The moving table of a slide carries 30 kg, at worst all on one side, past a fixed cover whose top is at 58 mm and whose lower edges are at 52 mm, 42 mm from the centre plane; two ribs, 4 mm wide at ±30 mm, hang from it to 47 mm. Heights are from the slide's underside and lengths from the table's middle: below are four guide blocks, 20 mm wide and 40 mm long, at ±20.5 along and ±30 across, tops at 41.5, each with M3 threads on 16 × 15 mm, and a nut housing 37 mm wide, top at 45.5, with M4 threads at 10 and 24 and two 3 mm dowels at 17 along, all ±14 across, bringing up to 2,700 N. At one end of the travel the table's other end runs over a fixed bearing block on the centre plane, 36 mm wide, top at 44. Flat load plates lie at 60 mm, on M4 screws 64 × 102 mm and 4 mm dowels at ±51; switch flags use M3 nuts; the fixed body is 87 mm wide and 38 mm high; 1,500 a year.

The load sits above the cover and the guides below it, so the table has to reach round. A deck leaves under the cover's edges, between 40 and 50.5 mm, and a wing 8 mm wide rises at each side to 60 mm, centred on the load plate's screws.

All of this is one constant section, so it is extruded in 6063-T6. Wing tops, block seats and the housing's channel are then milled, because they set the load's height and squareness. The seats leave a shoulder at one side to align that pair of blocks; the other pair has 0.3 mm of room.

Grooves 7 mm wide leave 1.5 mm round the cover's ribs. Over the housing the deck is 8 mm thick. A round dowel hole and a slot, whose flanks face along the travel, both take thrust. Each wing has a T-slot for M3 nuts and, at its root, an M3 thread in one end for a switch dog.

The part in build123d (millimetres):

```python
"""Carriage. Origin under its middle, level with the base's underside."""

import math
from build123d import *

PITCH = {2.5: 0.45, 3: 0.5, 4: 0.7, 5: 0.8, 6: 1.0}  # ISO metric coarse
CLEARANCE = {2.5: 2.9, 3: 3.4, 4: 4.5, 5: 5.5}
COUNTERBORE = {2.5: 5, 3: 6, 4: 8, 5: 10}
DRILL_POINT = 140
RUN_OUT = 3  # pitches drilled past a blind thread
REAM_RUN_OUT = 0.6  # drilled past a blind reamed hole
DIE_RADIUS = 0.4  # corners of the extrusions
SKIM = 0.5  # stock on extruded faces that are milled
DOWEL_D, DOWEL_L = 3, 8  # ISO 2338 m6, shut in between two blind holes and tight in the first, of H7
DOWEL_HOLE = DOWEL_L / 2 + 0.2
DOWEL_PLAY, SLOT_PLAY, SLOT_SLACK = 0.02, 0.04, 1  # the mating piece slips on by hand, with a hole and a slot
DOWEL_LEAD_IN = 0.4
RAIL_SEAT_Z = 31.5
RAIL_SPAN = 60
SET_ROOM = 0.3  # the second rail and its blocks are set parallel within this
GUIDE_W = 20
GUIDE_H = 10
GUIDE_HOLES = (16, 15)
GUIDE_SPAN = 41
COVER_T = 2
COVER_TOP = 58
RIB_SPAN, RIB_T, RIB_H = 60, 4, 9  # two ribs under the shoulders bear a leaning hand
PLATE_H = COVER_TOP - COVER_T
CARRIAGE_L, CARRIAGE_W = 85, 110
WING_W, WING_TOP, WING_BOTTOM, WING_EDGE = 8, 60, 37.5, 0.5
WING_ROOT = 4.5  # bevel between wing and deck
GROOVE_Z, GROOVE_DEPTH = (49.7, 53.3), 1.3  # the stepped groove above the slot: lower and upper edge
INNER_GROOVE_Z, INNER_GROOVE_DEPTH = (50.6, 52), 2.6
WING_SLOT_Z = 43.6
WING_SLOT = (3.2, 1.4, 5.7, 2.6)  # opening, lip, room and its depth, for ISO 4032 M3 nuts
TOOL_PITCH, TOOL_DOWEL_D = 64, 4  # each wing has two M4 threads and a hole for an ISO 2338 dowel
TOOL_THREAD, TOOL_RUN_OUT, TOOL_DOWEL_DEPTH = 6, 1.2, 5.5  # depths
DOG_HOLE, DOG_THREAD = (46, 50.5), 5  # M3 in the end face, for a switch dog or cable clip
DECK_TOP, DECK_EDGE_Z, DECK_EDGE_W = 53.5, 50.5, 79
RIB_ROOM = 1.5  # in the deck, round the cover's ribs
CHANNEL_W, CHANNEL_Z, SHOULDER_H = 38, 45.5, 1.5
GUIDE_SEAT_Z = RAIL_SEAT_Z + GUIDE_H
GUIDE_HEAD_Z, HOUSING_HEAD_Z = 46.8, 49.3  # floors of the counterbores
HOUSING_PROUD = 0.5  # past the carriage's end, so that the flange seats on the housing alone
HOUSING_DOWEL_X, HOUSING_SCREW_SPAN = -26, (14, 28)  # two dowels between the screws carry the thrust
HOUSING_X = CARRIAGE_L / 2 + HOUSING_PROUD  # from the carriage's middle


def both_sides(*points):
    """Points (y, z) of a section with their mirror images."""
    return [(side * y, z) for y, z in points for side in (-1, 1)]


def grid(xs, span):
    """Two rows of points (x, y), span apart."""
    return [(x, side * span / 2) for side in (-1, 1) for x in xs]


def row(middle, pitch, count):
    return [middle + (k - (count - 1) / 2) * pitch for k in range(count)]


DOG_HOLES = both_sides(DOG_HOLE)
GUIDES = grid(row(0, GUIDE_SPAN, 2), RAIL_SPAN)
GUIDE_PATTERN = grid(row(0, GUIDE_HOLES[0], 2), GUIDE_HOLES[1])
GUIDE_SCREWS = [(x + u, y + v) for x, y in GUIDES for u, v in GUIDE_PATTERN]
HOUSING_SCREWS = grid(row(HOUSING_DOWEL_X, HOUSING_SCREW_SPAN[0], 2), HOUSING_SCREW_SPAN[1])
HOUSING_DOWELS = grid([HOUSING_DOWEL_X], HOUSING_SCREW_SPAN[1])
TOOL_HOLES = grid(row(0, TOOL_PITCH, 2), CARRIAGE_W - WING_W)
TOOL_DOWELS = grid([0], CARRIAGE_W - WING_W)
UP = Rot(0, 0, 0)
DOWN = Rot(180, 0, 0)
TO_MOTOR = Rot(0, -90, 0)
BELOW = (Align.CENTER, Align.CENTER, Align.MAX)


def level(points, z, way=UP, x0=0):
    """Places at points (x, y) on a level face."""
    return [Pos(x0 + x, y, z) * way for x, y in points]


def across(points, x, way, z0=0):
    """Places at points (y, z) on a face across the travel."""
    return [Pos(x, y, z0 + z) * way for y, z in points]


def bore(places, d, depth, lead_in=0):
    with Locations(*places):
        Cylinder(d / 2, depth, align=BELOW, mode=Mode.SUBTRACT)
        if lead_in:
            Cone(d / 2, d / 2 + lead_in, lead_in, align=BELOW, mode=Mode.SUBTRACT)


def point_length(d):
    return d / 2 / math.tan(math.radians(DRILL_POINT / 2))


def drilled(places, d, depth, lead_in=0):
    bore(places, d, depth, lead_in)
    with Locations(*[place * Pos(0, 0, -depth) for place in places]):
        Cone(0, d / 2, point_length(d), align=BELOW, mode=Mode.SUBTRACT)


def tapped(places, size, thread, run_out=None):
    drilled(places, size - PITCH[size], thread + (run_out or RUN_OUT * PITCH[size]))
    bore(places, size, thread)


def reamed(places, d, depth):
    drilled(places, d, depth + REAM_RUN_OUT, DOWEL_LEAD_IN)


def dowel_slot(place, d, depth, play=SLOT_PLAY):
    """Along the place's Y, with its lead-in."""
    with BuildSketch() as outline:
        SlotOverall(d + SLOT_SLACK, d + play, rotation=90)
    with BuildSketch() as mouth:
        SlotOverall(d + SLOT_SLACK + 2 * DOWEL_LEAD_IN, d + play + 2 * DOWEL_LEAD_IN, rotation=90)
    extrude(place * outline.sketch, -depth, mode=Mode.SUBTRACT)
    extrude(place * Rot(180, 0, 0) * mouth.sketch, DOWEL_LEAD_IN, taper=45, mode=Mode.SUBTRACT)


def dowel_seats(hole, slot):
    """A reamed hole that locates a piece, and a slot in line with it that clocks it."""
    reamed([hole], DOWEL_D + DOWEL_PLAY, DOWEL_HOLE)
    dowel_slot(slot, DOWEL_D, DOWEL_HOLE)


def counterbored(places, size, sink, through):
    bore(places, CLEARANCE[size], through)
    bore(places, COUNTERBORE[size], sink)


def mirrored(half):
    """The closed outline of a section from its right half, which runs upward."""
    return half + [(-y, z) for y, z in reversed(half)]


def t_slot(face, z, slot):
    """The corners of a T-slot in a right-hand face, running upward."""
    opening, lip, room, depth = slot
    lower = [(face, -opening / 2), (face - lip, -opening / 2), (face - lip, -room / 2), (face - lip - depth, -room / 2)]
    return [(y, z + v) for y, v in lower] + [(y, z - v) for y, v in reversed(lower)]


def carriage_section():
    """The carriage as extruded, with stock on its wing tops and seats."""
    outer, inner = CARRIAGE_W / 2, CARRIAGE_W / 2 - WING_W
    shoulder = (RAIL_SPAN + GUIDE_W) / 2 - SKIM
    step, root = outer - GROOVE_DEPTH, outer - INNER_GROOVE_DEPTH
    rib_out, rib_in, rib_floor = (RIB_SPAN + RIB_T) / 2 + RIB_ROOM, (RIB_SPAN - RIB_T) / 2 - RIB_ROOM, PLATE_H - RIB_H - RIB_ROOM
    groove = [(outer, GROOVE_Z[0]), (step, GROOVE_Z[0]), (step, INNER_GROOVE_Z[0]), (root, INNER_GROOVE_Z[0]),
              (root, INNER_GROOVE_Z[1]), (step, INNER_GROOVE_Z[1]), (step, GROOVE_Z[1]), (outer, GROOVE_Z[1])]
    half = [(CHANNEL_W / 2 - SKIM, CHANNEL_Z - SKIM), (CHANNEL_W / 2 - SKIM, GUIDE_SEAT_Z - SKIM), (shoulder, GUIDE_SEAT_Z - SKIM),
            (shoulder, GUIDE_SEAT_Z - SHOULDER_H), (inner, GUIDE_SEAT_Z - SHOULDER_H), (inner, WING_BOTTOM), (outer, WING_BOTTOM),
            *t_slot(outer, WING_SLOT_Z, WING_SLOT), *groove, (outer, WING_TOP + SKIM), (inner, WING_TOP + SKIM),
            (inner, DECK_EDGE_Z + WING_ROOT), (inner - WING_ROOT, DECK_EDGE_Z), (DECK_EDGE_W / 2, DECK_EDGE_Z),
            (rib_out, DECK_TOP), (rib_out, rib_floor), (rib_in, rib_floor), (rib_in, DECK_TOP)]
    with BuildSketch(Plane.YZ) as section:
        Polygon(*mirrored(half), align=None)
        fillet(section.vertices(), DIE_RADIUS)
    return section.sketch


section = carriage_section()
with BuildPart() as carriage:
    extrude(section, CARRIAGE_L / 2, both=True)
    split(bisect_by=Plane.XY.offset(WING_TOP), keep=Keep.BOTTOM)
    chamfer(carriage.edges().group_by(Axis.Z)[-1], WING_EDGE)
    with Locations((0, -SET_ROOM / 2, GUIDE_SEAT_Z)):  # seats of the guide blocks; the shoulder at +Y is the reference
        Box(CARRIAGE_L, RAIL_SPAN + GUIDE_W + SET_ROOM, 2 * SHOULDER_H, align=BELOW, mode=Mode.SUBTRACT)
    with Locations((0, 0, CHANNEL_Z)):
        Box(CARRIAGE_L, CHANNEL_W, CHANNEL_Z - WING_BOTTOM, align=BELOW, mode=Mode.SUBTRACT)
    counterbored(level(GUIDE_SCREWS, DECK_TOP), 3, DECK_TOP - GUIDE_HEAD_Z, DECK_TOP - GUIDE_SEAT_Z)
    counterbored(level(HOUSING_SCREWS, DECK_TOP, x0=HOUSING_X), 4, DECK_TOP - HOUSING_HEAD_Z, DECK_TOP - CHANNEL_Z)
    dowel_seats(*level(HOUSING_DOWELS, CHANNEL_Z, DOWN, x0=HOUSING_X))
    tapped(level(TOOL_HOLES, WING_TOP), 4, TOOL_THREAD, TOOL_RUN_OUT)
    reamed(level(TOOL_DOWELS, WING_TOP), TOOL_DOWEL_D, TOOL_DOWEL_DEPTH)
    tapped(across(DOG_HOLES, -CARRIAGE_L / 2, TO_MOTOR), 3, DOG_THREAD)

result = carriage.part
```
